This part collects leaves and sand in a pool robot and lifts out by hand.

Datum: its centre on the deck's top face; x rearward, z up, mm.

- Deck opening: 124 × 282, R12. Two notches, 6.4 wide at y ±60.5, reach x −68.
- Inlet spout: 27.6 × 156.6 outside at its top, z −150, widening to 29.3 × 158.3 at z −158; centred at x −30. A 3 mm foam gasket round it, free face at z −157, wants 1 mm of squeeze.
- A rubber buffer under the closed lid presses down on the basket's cover at x −35, y 0.
- A flap of 48 × 168 covers the inlet, on 2.9 mm screws at x −7, y ±50, and stops dirt falling back.
- A swinging handle's 3 mm pins: x 0, z 8.5; its arms are outside y ±143.3.
- Mesh 0.3 mm thick is welded inside.
- Hold 4 litres; at least 60,000 mm² open; 420 L/min.
- Lifted load: 50 N.
- It must fit one way round only.
- 40,000 a year.

Polypropylene resists pool chemicals, and polyester mesh can be welded into it by melting the plastic through the cloth. It is injection moulded, with four slides for the side windows.

The body is 122 × 280 mm at the deck, with 2.2 mm walls tapered 1° for the mould and for easy lifting. A 2.5 mm rim hangs on the deck. The floor is at z −158, which squeezes the gasket by 1 mm. Inside the mesh it holds about 4.7 litres.

Twenty-four windows, 65 mm high and 36 or 54.5 mm wide, open about 75,000 mm². At 7 L/s the water passes them at only 0.09 m/s.

A chimney rises to z −132 round the spout, with 1.5 mm of play a side at the spout's top and 0.8 mm at the basket's floor, and the flap lies on the chimney's top. Two ribs on the front wall enter the deck's notches. Turned round, they land on the deck and the basket stands 40 mm high. Lugs inside the handle's arms take 25 N each.

The part in build123d (millimetres):

```python
"""Basket. The brief's datum lies at x = 77, y = 0, z = 190 here; the axes point the same way."""

import math
from build123d import *

SIDES = (-1, 1)
DRAFT = 1
FINE_DRAFT = 0.6
ST29 = (2.9, 2.3, 3.3, 6.2)
PILOT = 1
BOSS = 3
AXLE_Z = 65
INLET_THROAT = (35, 59)
INLET_WIDTH = 157
REAR_DECK = 190
PIN_D = 3
BASKET_X, BASKET_LENGTH, BASKET_WIDTH, BASKET_FLOOR, BASKET_WALL, BASKET_RIM = 77, 122, 280, 32, 2.2, 2.5
CHIMNEY_TOP = 58
FLAP_SCREW = (70, 50)
BASKET_KEY_Y = 60.5
BASKET_KEY_REACH = 67
BAIL_Z = 198.5
BAIL_Y = 143.3
BAIL_LUG = 2.6


def both(points):
    """Each point and its mirror image across the centre line."""
    return [(x, side * y) for x, y in points for side in SIDES]


def post(d, z0, z1, at=(0, 0), draft=FINE_DRAFT):
    """A round boss or core pin: d across at z0, narrowing toward z1."""
    base = Plane((*at, z0), x_dir=(1, 0, 0), z_dir=(0, 0, z1 - z0))
    if not draft:
        return Solid.make_cylinder(d / 2, abs(z1 - z0), base)
    return Solid.make_cone(d / 2, d / 2 - abs(z1 - z0) * math.tan(math.radians(draft)), abs(z1 - z0), base)


def boss(screw, root, tip, at):
    """A screw boss that has its nominal size at the tip."""
    return post(screw[BOSS], tip, root, at, -FINE_DRAFT)


def pilot(screw, mouth, floor, at):
    return post(screw[PILOT] + 0.1, mouth, floor, at, 0.55)


def drawn(face, z0, z1, draft=DRAFT):
    """An outline at z0, drawn toward z1 and narrowing by the draft."""
    if z1 < z0:
        return drawn(face, -z0, -z1, draft).mirror(Plane.XY)
    face = Pos(0, 0, z0) * (face if face.normal_at().Z > 0 else -face)
    return Solid.extrude_taper(face, (0, 0, z1 - z0), draft) if draft else Solid.extrude(face, (0, 0, z1 - z0))


def outline(points, radius=0):
    face = Face(Wire.make_polygon([(*p, 0) for p in points]))
    return face.fillet_2d(radius, face.vertices()) if radius else face


def slab(length, width, z0, z1, at=(0, 0), radius=0, draft=DRAFT):
    """A rectangular pad, rib or pocket: length by width at z0, narrowing toward z1."""
    corners = [(at[0] + i * length / 2, at[1] + j * width / 2) for i, j in ((-1, -1), (1, -1), (1, 1), (-1, 1))]
    return drawn(outline(corners, radius), z0, z1, draft)


def flank(side, x=0, y=0, z=AXLE_Z):
    """A frame whose z points out of that side."""
    return Plane((x, side * y, z), x_dir=(1, 0, 0), z_dir=(0, side, 0)).location


RIM_TOP = REAR_DECK + BASKET_RIM
MAT_TOP, MAT_FOOT = REAR_DECK - 2, BASKET_FLOOR + 4


def basket_wall(depth, z0, z1):
    """The basket's taper, that far inside its outer face."""
    less = 2 * depth + 2 * (REAR_DECK - z0) * math.tan(math.radians(DRAFT))
    return slab(BASKET_LENGTH - less, BASKET_WIDTH - less, z0, z1, (BASKET_X, 0), max(13 - depth, 4.5))


def basket_sides(depth):
    """A frame on each sloping wall, z pointing out and y up: frame, clear width, number of windows in a row."""
    lean, middle = math.radians(DRAFT), (MAT_TOP + MAT_FOOT) / 2
    less, sides = depth + (REAR_DECK - middle) * math.tan(lean), []
    for turn in range(4):
        reach, width = ((BASKET_LENGTH, BASKET_WIDTH), (BASKET_WIDTH, BASKET_LENGTH))[turn % 2]
        frame = Plane((reach / 2 - less, 0, middle), x_dir=(0, 1, 0), z_dir=(math.cos(lean), 0, -math.sin(lean))).location
        sides.append((Pos(BASKET_X, 0) * Rot(Z=90 * turn) * frame, width - 34, 2 if turn % 2 else 4))
    return sides


def basket_windows(depth):
    tall, bar, windows = (MAT_TOP - MAT_FOOT - 22) / 2, 6, []
    for frame, width, count in basket_sides(depth):
        pitch = (width - 4) / count
        windows += [frame * slab(pitch - bar, tall, -3.5, 0.5, ((k - (count - 1) / 2) * pitch, row * (tall + bar) / 2), 3, 0) for k in range(count) for row in SIDES]
    return windows


def chimney(wall, z0, z1):
    x0, x1 = INLET_THROAT
    return slab(x1 - x0 + 7 + 2 * wall, INLET_WIDTH + 3 + 2 * wall, z0, z1, ((x0 + x1) / 2, 0), 7 + wall)


floor, lug_y = BASKET_FLOOR + BASKET_WALL, BAIL_Y - 0.3 - BAIL_LUG / 2
key = outline([(1.5 - BASKET_LENGTH / 2, -1.3), (1.5 - BASKET_LENGTH / 2, 1.3), (-BASKET_KEY_REACH, 1.1), (-BASKET_KEY_REACH, -1.1)])
with BuildPart() as basket:
    add([basket_wall(0, RIM_TOP, BASKET_FLOOR), slab(BASKET_LENGTH + 10, BASKET_WIDTH + 10.4, REAR_DECK, RIM_TOP, (BASKET_X, 0), 17)])
    add(basket_wall(BASKET_WALL, RIM_TOP + 1, floor), mode=Mode.SUBTRACT)
    add([chimney(2, floor - 1, CHIMNEY_TOP), *(boss(ST29, floor - 1, CHIMNEY_TOP, at) for at in both([FLAP_SCREW]))]
        + [slab(14, BAIL_LUG, RIM_TOP - 1, BAIL_Z + 5, (BASKET_X, side * lug_y)) for side in SIDES])
    for x, y in both([(BASKET_X, BASKET_KEY_Y)]):  # turned round, the basket stops on these ribs, 40 proud; tabs cover their notches
        add([Pos(x, y) * drawn(key, REAR_DECK + 1, REAR_DECK - 40, FINE_DRAFT), slab(9, 12, REAR_DECK, RIM_TOP, (x - BASKET_KEY_REACH + 1, y), 2)])
    add([chimney(0, BASKET_FLOOR - 1, CHIMNEY_TOP + 1), *basket_windows(0), *(pilot(ST29, CHIMNEY_TOP + 1, floor + 2, at) for at in both([FLAP_SCREW])),
         flank(1, BASKET_X, z=BAIL_Z) * post(PIN_D + 0.3, -150, 150, draft=0)], mode=Mode.SUBTRACT)

result = basket.part
```
